- Moves the sliding leg of a trailer's parking wheel up and down on a turning screw.
- Leg: steel tube, 42 mm outside and 37 mm inside. The nut sits in its top end, which is the datum, and must neither turn in it nor pull out.
- Around the leg: a fixed tube, 43 mm inside.
- Screw: steel, M16 x 2, greased, on the leg's axis. At the end of the stroke, a 28 mm long cross pin in the screw meets the nut's lower end.
- Above the datum there is 6 mm of room at the highest position.
- Load: 1.5 kN, pushing the leg up against the nut. Pulling down, there is the leg's weight and the force of winding it up against its stop in the fixed tube. The screw's crank has an arm of 100 mm.
- Water gets in. 600 a year.

The working load pushes one way, so the nut hangs a lip over the leg's end. The lip is 42 mm across and 3 mm thick, as wide as the leg and clear of the fixed tube. It takes 1.5 kN on the tube's 310 mm² of wall, about 5 MPa.

The fastening is loaded when the leg is wound up against its stop. A hand's 100 N on the crank is 10 Nm, which at a thread friction of 0.12 pulls with about 7 kN. A groove, 5 mm wide and 1.5 mm deep, runs round the body, and the tube's wall is crimped into it. With the wall pressed down to its floor, the groove's edge has 167 mm², so the pull makes about 45 MPa there, which steel and brass both bear. That needs no heat near the thread and no screws standing proud in a sliding fit.

The groove alone would let the nut turn in the leg. At the lower stop the cross pin jams it on the screw, and the crank's 10 Nm tries to turn it. The groove is round and holds by friction alone, and the lip's friction under 1.5 kN adds only about 4 Nm. So a 5 x 8 mm spring pin is driven from outside through the leg's wall into the nut, 20 mm below the leg's end and 0.5 mm under the surface. The 10 Nm is about 540 N at the leg's bore, which makes about 54 MPa on the 2 mm of wall that the pin fills. The hole is 8.5 mm deep from the leg's outside and stops short of the thread. It is drilled through wall and nut together after the crimping, so that it lines up, and the leg's designer is asked to add the 5 mm hole in the wall.

Brass C360 runs well on a greased steel screw, does not rust to it and turns quickly from bar. The thread is M16 x 2 over the full 28 mm. Its 14 turns bring the pressure down to about 2 MPa, so it wears slowly.

The body is 37 mm across to fill the tube, with a small chamfer to lead it in. Its flat lower end gives the stop pin a broad face.

The part in FreeCAD (millimetres):

```python
"""Jockey nut. Tapped M16; the tube is crimped into its groove, and a spring pin through the tube's wall keeps it from turning. Origin at its lower end, 25 below the leg's top end; z up."""

import FreeCAD as App
import Part
from FreeCAD import Vector

JOCKEY_INNER = (42, 2.5)
SCREW_THREAD = 16
NUT_H = 28
NUT_LIP = 3
NUT_GROOVE = (1.5, 10, 15)
PIN_HOLE = (5, 8.5, 20)  # diameter, depth from the leg's outside, distance below the leg's top end; drilled with the leg after crimping

r, lip, (deep, near, far) = JOCKEY_INNER[0] / 2 - JOCKEY_INNER[1], NUT_H - NUT_LIP, NUT_GROOVE
pin, depth, down = PIN_HOLE

profile = [
    (SCREW_THREAD / 2, 0), (r - 1, 0), (r, 1), (r, near), (r - deep, near), (r - deep, far), (r, far), (r, lip),
    (JOCKEY_INNER[0] / 2, lip), (JOCKEY_INNER[0] / 2, NUT_H), (SCREW_THREAD / 2, NUT_H),
]
points = [Vector(x, 0, z) for x, z in profile]
nut = Part.Face(Part.makePolygon(points + points[:1])).revolve(Vector(0, 0, 0), Vector(0, 0, 1), 360)
hole = Part.makeCylinder(pin / 2, depth, Vector(JOCKEY_INNER[0] / 2 - depth, 0, lip - down), Vector(1, 0, 0))

result = nut.cut(hole)
Part.show(result)
```
